One chamber of an inflatable arm is filled, measured and protected through a single junction, bolted to a 10 mm shelf that can be tapped M4 where needed. A shut-off valve screws in from the front: G1/8, thread 7 mm long, 17 mm across flats, pipe parallel to the shelf. The chamber's line leaves sideways and the pressure sensor's line upward, both through M5 push-in fittings with 4 mm threads, 10 mm across flats. An M5 relief valve of the same width also points upward and must never be cut off from the chamber. The air is at 25 kPa, 30 at most, and a slow leak would upset the sensor's reading. Two blocks a year.

Leaks matter more than strength at 30 kPa, so I want no joint beyond the four ports. Every drilling starts at a port: a 4.2 mm gallery runs in from the chamber's end, and the others drop into it. No hole needs a plug, and nothing can shut the relief valve off from the chamber.

The block is milled from 30 mm square aluminium bar to 26 mm square and 56 mm long, ends too, since a fitting seats on one of them, and drilled and tapped from three sides. With the ports at half height, the 17 mm hexagon of the shut-off valve clears the shelf by about 3 mm at its corners. The two upper ports stand 19 mm apart, which leaves room for a spanner.

The threads are 6 mm deep for M5 and 8.5 for G1/8, so each fitting seats on its face. Two M4 screws pass right through at opposite corners and keep at least 2.7 mm of metal from the air.

The part in CadQuery (millimetres):

```python
"""Tee block."""

import cadquery as cq

TEE_L, TEE_W = 56, 26
TEE_SENSOR, TEE_RELIEF = -10, 9
TEE_SCREWS = [(-21, 7.5), (21, -7.5)]
GALLERY = 4.2
G18_D = 9.728
METRIC = {3: (3.4, 5.5, 3, 2.5), 4: (4.5, 7, 4, 3), 6: (6.6, 10, 6, 5)}
M4_CLEAR = METRIC[4][0]
TEE_PORTS = [(TEE_SENSOR, 0), (TEE_RELIEF, 0)]  # M5: sensor, relief valve
TEE_CHAMBER = (TEE_L / 2, 0, TEE_W / 2)  # M5: chamber
TEE_INLET = (TEE_SENSOR, -TEE_W / 2, TEE_W / 2)  # G1/8: shut-off valve
PORT_THREAD, INLET_THREAD = 6, 8.5

block = (
    cq.Workplane("XY")
    .box(TEE_L, TEE_W, TEE_W, centered=(True, True, False))
    .faces(">Z")
    .workplane(origin=(0, 0, 0))
    .pushPoints(TEE_PORTS)
    .cboreHole(GALLERY, 5, PORT_THREAD, TEE_W / 2)
    .faces(">X")
    .workplane(origin=TEE_CHAMBER)
    .cboreHole(GALLERY, 5, PORT_THREAD, TEE_L / 2 - TEE_SENSOR + GALLERY / 2)
    .faces("<Y")
    .workplane(origin=TEE_INLET)
    .cboreHole(8.8, G18_D, INLET_THREAD, TEE_W / 2)
    .faces(">Z")
    .workplane(origin=(0, 0, 0))
    .pushPoints(TEE_SCREWS)
    .hole(M4_CLEAR)
)

result = block
```
